This part is the vacuum port of a hand-turned suction foot and the fixed half of its swivel; 400 are needed a year. Heights are from the underside of an acetal thrust washer (62 to 75.6 mm across) that rests on the part: an acetal floor faces it at -4.3 mm in a 76 mm bore, a 50 x 2.5 mm O-ring sits between -4.3 and -7.2 mm in a 54.2 mm gland, a throat of 50.6 mm follows, and a steel face closes the space at -8.5 mm. Above, it passes a 53 mm hole from 1.5 to 4.5 mm and is joined to a 3 mm plate with a 50.2 mm hole, underside at 18.5 mm, to end at 29.5 mm as a 50 mm port; it carries 800 N hanging or 33 N m of tilt, under 550 mbar and alkaline washing.

The part must carry load both ways on acetal, seal while turning, and pass air. One turned piece of 304 hollow bar keeps collar, seal face and port concentric, and resists the foam.

The collar is 75.7 mm across, 0.3 mm under its bore, and 4 mm thick, which leaves 0.3 mm of end float. At 800 N the washer loads it 8.9 mm outside the hub: 7.1 N m round a 160 mm circumference gives about 17 MPa at the root.

Below the collar, a 50 mm nose reaches 3.7 mm down. It squeezes the 2.5 mm cord to 2.1 mm, 16%, and stays at least 0.5 mm off the steel face. Its chamfer leads the O-ring on.

The hub is 51 mm, with 1 mm of clearance all round in the 53 mm hole. It steps down to 50 mm at 18.5 mm, so the plate sits on a small ledge while it is welded. The bore is 45 mm throughout, which leaves 2.5 mm of wall at the port.

The model, in OpenSCAD:

```openscad
// Spindle. The vacuum port. The foot hangs on its collar, whose two faces take a tilting load on acetal; its nose turns in the seal. Here z = 0 is the collar's underside, 4 mm below the thrust washer's underside from which the brief measures.

$fn = 192;

BEAM = 40;
BEAM_Z = 104;
NECK_H = 39;
DISC_T = 3;
RING_H = 10;
COLLAR_D = 76;
COLLAR_H = 4;
COLLAR_PLAY = 0.3;
NOSE_H = 3.7;
WASHER_T = 1.5;
SEAL_BORE = 50;
PORT_D = 50;
PORT_BORE = 45;
PORT_TOP = 204;
HUB_D = 51;
PLATE_T = 3;
PLATE_TOP = 198;
DISH_DEPTH = 2;
BEAM_TOP = BEAM_Z + BEAM / 2;
FLANGE_Z = BEAM_TOP + NECK_H;
RING_Z = FLANGE_Z + DISC_T;
COVER_Z = RING_Z + RING_H;
SPINDLE_Z = COVER_Z - WASHER_T - COLLAR_H;
DISH_Z = PLATE_TOP - PLATE_T - DISH_DEPTH;
COLLAR_R = (COLLAR_D - COLLAR_PLAY) / 2;
SPINDLE_LENGTH = PORT_TOP - SPINDLE_Z;
SHOULDER = DISH_Z - SPINDLE_Z;
SPINDLE_UNDER = [
    [SEAL_BORE / 2 - 0.4, -NOSE_H],
    [SEAL_BORE / 2, 0.8 - NOSE_H],
    [SEAL_BORE / 2, 0],
    [COLLAR_R - 0.4, 0],
    [COLLAR_R, 0.4]
];
SPINDLE_OUTSIDE = [
    [COLLAR_R, COLLAR_H - 0.4],
    [COLLAR_R - 0.4, COLLAR_H],
    [HUB_D / 2, COLLAR_H],
    [HUB_D / 2, SHOULDER],
    [PORT_D / 2, SHOULDER],
    [PORT_D / 2, SPINDLE_LENGTH - 0.5],
    [PORT_D / 2 - 0.5, SPINDLE_LENGTH]
];

module spindle() {
    rotate_extrude()
        polygon(concat(
            [[PORT_BORE / 2, -NOSE_H]],
            SPINDLE_UNDER,
            SPINDLE_OUTSIDE,
            [
                [PORT_BORE / 2 + 0.5, SPINDLE_LENGTH],
                [PORT_BORE / 2, SPINDLE_LENGTH - 0.5]
            ]
        ));
}

spindle();
```
